The clear chuck guard of a drill swings on an upright pivot. When it leaves its shut place, a microswitch must stop the motor. Design the part that carries this switch.

Datum: the pivot's axis for x and y; z = 0 at the lower face of the pivot's turning head, which is 34 mm across and 17 mm high. The switch's roller runs on this head, at any height on it. While the guard is shut, the roller lies in an upright notch in the head, 2.3 mm deep and at 45° from +x toward +y; when the guard swings, the head lifts it out and so presses the switch. For that, the switch's two 3 mm mounting holes must lie at (1.8, 35.8) and (24.8, 27.4), with its 10.3 mm thickness upright. A fixed bracket has a flat face at y = 2, facing +y, with M4 threads at x 28 and 44, z 10.5. Below z = 0 a fixed lug fills the space next to this face.

The roller pushes with a few newtons. Chips and oil. 2,000 a year.

Two flat faces at right angles are wanted, one against the bracket and one under the switch, so a single bend in 1.5 mm sheet does it. The upright flange is 28 mm wide and 15 mm high, with two 4.5 mm holes for the M4 screws. Their play lets the fitter set the roller to the turning head. With the switch on, its corner bars a straight driver from the screw at x 28, so this one is only nipped at first. Once the roller is set, the screw at x 44 is tightened and holds the mount while the switch comes off and the first screw is tightened too.

The level plate lies 1 mm above the lug, which puts the roller near the middle of the turning head. Its outline runs slantwise from the flange to the far switch hole, and keeps more than 4 mm from the 34 mm head. The holes are tapped M3 in the sheet, so no nuts have to be held underneath. That gives only three turns of thread, enough for a few newtons.

The blank is laser cut from DC01, bent on a 1.5 mm inside radius, tapped and zinc plated.

The part in CadQuery (millimetres):

```python
"""Switch mount. Here z = 0 is the plate's underside, 1 mm above the brief's datum."""

from math import cos, radians, sin
import cadquery as cq

GUARD_Y = -7
BRACKET_FRONT = -19
BRACKET_T = 14
V3_HOLES = [(-11.1, 5.15), (11.1, -5.15)]
V3_HINGE = (-11.5, 8.2)
V3_ROLLER = (25, 3.6)
ROLLER_D = 4.8
SHEET_T = 1.5
NOTCH_TURN = 45
NOTCH_FLOOR = 14.7
GUARD_TILT = 6.5
MOUNT_H, MOUNT_X, MOUNT_SCREWS = 15, (22, 50), [(x, 9.5) for x in (28, 44)]
TONGUE_Y = BRACKET_FRONT + BRACKET_T - GUARD_Y


def roller(tilt):
    """The middle of a microswitch's roller, with its lever at a tilt."""
    c, s = cos(radians(tilt)), sin(radians(tilt))
    x, y = V3_ROLLER
    return V3_HINGE[0] + x * c - y * s, V3_HINGE[1] + x * s + y * c


def flat(points):
    """A face through (u, v) corners; a third number rounds that corner."""
    corners = [p[:2] for p in points]
    face = cq.Sketch().polygon([*corners, corners[0]])
    for u, v, radius in (p for p in points if len(p) == 3):
        face = face.reset().vertices(cq.selectors.NearestToPointSelector((u, v, 0))).fillet(radius)
    return face.reset()


MOUNT = [(MOUNT_X[1], 12, 3), (20, 48, 5), (-5, 48, 5), (-5, 27, 5), (MOUNT_X[0], 13, 3)]

t, (x0, x1) = SHEET_T, MOUNT_X
plate = (
    cq.Workplane("XY")
    .placeSketch(flat([(x0, TONGUE_Y + 2 * t), (x1, TONGUE_Y + 2 * t), *MOUNT]))
    .extrude(t)
)
flange = (
    cq.Workplane("YZ", origin=(x0, 0, 0))
    .placeSketch(flat([(TONGUE_Y + y, *rest) for y, *rest in [(0, 0, 2 * t), (4, 0), (4, t), (t, t, t), (t, MOUNT_H), (0, MOUNT_H)]]))
    .extrude(x1 - x0)
)
screw_holes = (
    cq.Workplane("XZ", origin=(0, TONGUE_Y, 0))
    .pushPoints(MOUNT_SCREWS)
    .circle(4.5 / 2)
    .extrude(-t)
)

# the switch lies face down on the sheet, with its roller in the notch
turn = radians(NOTCH_TURN)
reach = NOTCH_FLOOR + ROLLER_D / 2
roller_x, roller_y = roller(GUARD_TILT)
switch_holes = (
    cq.Workplane(cq.Plane(
        origin=(reach * cos(turn), reach * sin(turn), t),
        xDir=(sin(turn), -cos(turn), 0),
        normal=(0, 0, -1),
    ))
    .center(-roller_x, -roller_y)
    .pushPoints(V3_HOLES)
    .circle(3 / 2)
    .extrude(t)
)

result = plate.union(flange).cut(screw_holes).cut(switch_holes)
```
